In a spring-applied motor brake, three of these parts hold a fixed plate at a set distance from an electromagnet. An armature and a friction disc lie between the two.

Requirements, measured from the magnet's pole face:
- Each part stands in a seat 6.1 mm across and 2 mm deep, on a circle of 67 mm, with an M3 thread in its floor. An M3 screw pulls the plate down with about 1.5 kN.
- Stacked between pole face and plate: working gap 0.15 mm, armature 3.8 mm, disc 4 mm.
- The gap must come within 0.02 mm, although armature and disc vary by more.
- The armature slides along the three parts in notches 6.2 mm wide and leans on them with its share of the braking torque. The plate passes on as much: about 25 N each, per part.
- The yearly need is 30,000.

Length is the size that matters: 2 + 0.15 + 3.8 + 4 = 9.95 mm. Holding armature and disc tightly enough to fix the gap would be dear. So the spacers are faced to lengths in steps of 0.02 mm and picked for each brake.

A plain sleeve does the rest. It is 6 mm outside, which drops into the 6.1 mm seat and leaves the armature 0.2 mm of play in its notches. The bore of 3.2 mm clears the M3 screw.

Free-cutting steel in bright bar already has a smooth surface for the armature to slide on, so the part is only drilled, parted and faced. The outer edges are chamfered 0.3 mm, which helps it into its seat.

The side loads bend the sleeve with about 13 MPa at the pole face. Under the screw the end carries about 1,500 / 14 = 110 MPa, which this steel bears without setting.

The model, in build123d:

```python
"""Brake spacer. z = 0 is the end on the seat's floor, 2 mm below the magnet's pole face; the plate lies on the other end."""

from build123d import *

EDGE = 0.3
BRAKE_GAP = 0.15  # the spacers come in lengths 0.02 apart, and are picked to give this within 0.02
ARMATURE_T = 3.8
DISC_T = 4
SPACER_D = 6
SPACER_BORE = 3.2
SPACER_SEAT = 2
SPACER_L = SPACER_SEAT + BRAKE_GAP + ARMATURE_T + DISC_T
ON_BASE = (Align.CENTER, Align.CENTER, Align.MIN)

with BuildPart() as spacer:
    Cylinder(SPACER_D / 2, SPACER_L, align=ON_BASE)
    chamfer(spacer.edges().filter_by(GeomType.CIRCLE), EDGE)
    Hole(SPACER_BORE / 2)

result = spacer.part
```
